Both jaws of a toy arm's claw are worked by this part, which turns with an upright 3.175 mm square shaft and must hold the grip when the child lets go. On either side, 19.05 mm from the shaft, lies the level axis of a 16-tooth nylon spur wheel of 24 diametral pitch and 25 degrees pressure angle; turning anticlockwise, seen from above, must raise the teeth that face the shaft. Flat bearing faces lie 9.6 mm above and below the wheels' axes and take the thrust, about 24 N from each wheel in a hard grip. Shut to open is 49 degrees of jaw and should take two or three turns, without grease; 100,000 are needed a year.

One start moves a wheel by one tooth, 22.5 degrees a turn, so 49 degrees takes 2.2 turns. The wheels leave a pitch radius of 10.6 mm. With a lead of 3.33 mm the lead angle is 2.9 degrees, well under the 8.5 degrees that a friction of 0.15 can hold, so the grip can't run back. The stated turning sense calls for a left-hand thread.

Acetal against the nylon wheels runs dry with little wear. At 18.6 mm long, the worm turns freely between the bearing faces and passes its thrust to them.

A solid worm 23 mm across would sink badly. It is cored from both ends to a 2 mm wall under the thread, a hub, and a 2 mm web between them. The square socket is only 6.15 mm long, in the middle, with round clearance beyond. The injection mould splits through the axis to free the thread, and two slides core the ends.

CAD program (CadQuery, mm):

```python
"""Worm. Left-handed, so that it raises the teeth that face it when it turns anticlockwise, seen from above (+Z); one start, whose lead angle of 3 degrees holds the grip."""

from math import pi, radians, tan
import cadquery as cq

P = 12.7
LAYER = 6.35
PLAY = 0.2  # taken off LAYER to give T, the square socket's length
T = LAYER - PLAY
SEAT = 5.4
DRAFT = 1
SHAFT_R = 0.6
SHAFT_SOCKET = 3.25
CRUSH_GAP, CRUSH_W, CRUSH_LAND, CRUSH_RAMP = 3.1, 0.4, 1.0, 0.6
MODULE = 25.4 / 24
PRESSURE_ANGLE = 25
ADDENDUM = 0.9
DEDENDUM = 1.2
GEAR_HUB = 7.6
WORM_WHEEL = 16
WORM_LENGTH, WORM_WALL, WORM_WEB, WORM_BACKLASH = 18.6, 2.0, 2.0, 0.3
JAW_ANGLE = 19
JAW_AT = (1.5, -4)
LEAD = pi * MODULE
WORM_R = JAW_AT[0] * P - MODULE * WORM_WHEEL / 2
WHEEL_PHASE = 360 / WORM_WHEEL / 4  # a quarter tooth off the bore's flats, so that both jaws close alike
WORM_START = LEAD * (JAW_ANGLE - WHEEL_PHASE) * WORM_WHEEL / 360 % LEAD  # the groove meets a tooth of the wheel


def square_bore(size):
    """A square bore for the shaft, with a lead-in at both ends."""
    inner = cq.Sketch().rect(size, size).vertices().fillet(SHAFT_R)
    outer = cq.Sketch().rect(size + 0.6, size + 0.6).vertices().fillet(SHAFT_R + 0.3)
    lead_in = (
        cq.Workplane("XY")
        .placeSketch(
            inner.moved(cq.Location(cq.Vector(0, 0, T / 2 - 0.3))),
            outer.moved(cq.Location(cq.Vector(0, 0, T / 2))),
        )
        .loft()
    )
    bore = cq.Workplane("XY").box(size, size, T).edges("|Z").fillet(SHAFT_R)
    return bore.union(lead_in).union(lead_in.mirror("XY"))


def shaft_socket():
    """A sliding square bore, with a short crush rib in the middle of each flat."""
    crest, foot = CRUSH_GAP / 2, SHAFT_SOCKET / 2
    rib = (
        cq.Workplane("XZ")
        .polyline([
            (crest, -CRUSH_LAND / 2),
            (foot, -CRUSH_LAND / 2 - CRUSH_RAMP),
            (foot, CRUSH_LAND / 2 + CRUSH_RAMP),
            (crest, CRUSH_LAND / 2),
        ])
        .close()
        .extrude(CRUSH_W / 2, both=True)
    )
    tool = square_bore(SHAFT_SOCKET)
    for angle in (0, 90, 180, 270):
        tool = tool.cut(rib.rotate((0, 0, 0), (0, 0, 1), angle))
    return tool


root, tip, slope = WORM_R - DEDENDUM, WORM_R + ADDENDUM, tan(radians(PRESSURE_ANGLE))
low, high = (LEAD / 4 + WORM_BACKLASH / 2 + (r - WORM_R) * slope for r in (root, tip + 0.1))
groove = (
    cq.Workplane("XZ")
    .polyline([(root, -low), (tip + 0.1, -high), (tip + 0.1, high), (root, low)])
    .close()
    .sweep(cq.Wire.makeHelix(LEAD, LEAD, WORM_R, lefthand=True), isFrenet=True)
)

worm = (
    cq.Workplane("XZ")
    .polyline([
        (0, -WORM_LENGTH / 2),
        (root - 0.2, -WORM_LENGTH / 2),
        (tip, -WORM_LENGTH / 2 + 2),
        (tip, WORM_LENGTH / 2 - 2),
        (root - 0.2, WORM_LENGTH / 2),
        (0, WORM_LENGTH / 2),
    ])
    .close()
    .revolve(360, (0, 0, 0), (0, 1, 0))
)
for turn in range(-4, 3):
    worm = worm.cut(groove.translate((0, 0, WORM_START + turn * LEAD)))

for end in (1, -1):
    recess = (
        cq.Workplane("XZ")
        .polyline([
            (GEAR_HUB / 2, end * WORM_WEB / 2),
            (root - WORM_WALL, end * WORM_WEB / 2),
            (root - WORM_WALL + 0.2, end * WORM_LENGTH / 2),
            (GEAR_HUB / 2 - 0.2, end * WORM_LENGTH / 2),
        ])
        .close()
        .revolve(360, (0, 0, 0), (0, 1, 0))
    )
    worm = worm.cut(recess)

worm = worm.cut(shaft_socket())
relief = (
    cq.Workplane("XY")
    .workplane(offset=T / 2)
    .circle(SEAT / 2 - 0.3)
    .extrude(WORM_LENGTH / 2, taper=-DRAFT)
)
worm = worm.cut(relief).cut(relief.mirror("XY"))

result = worm
```
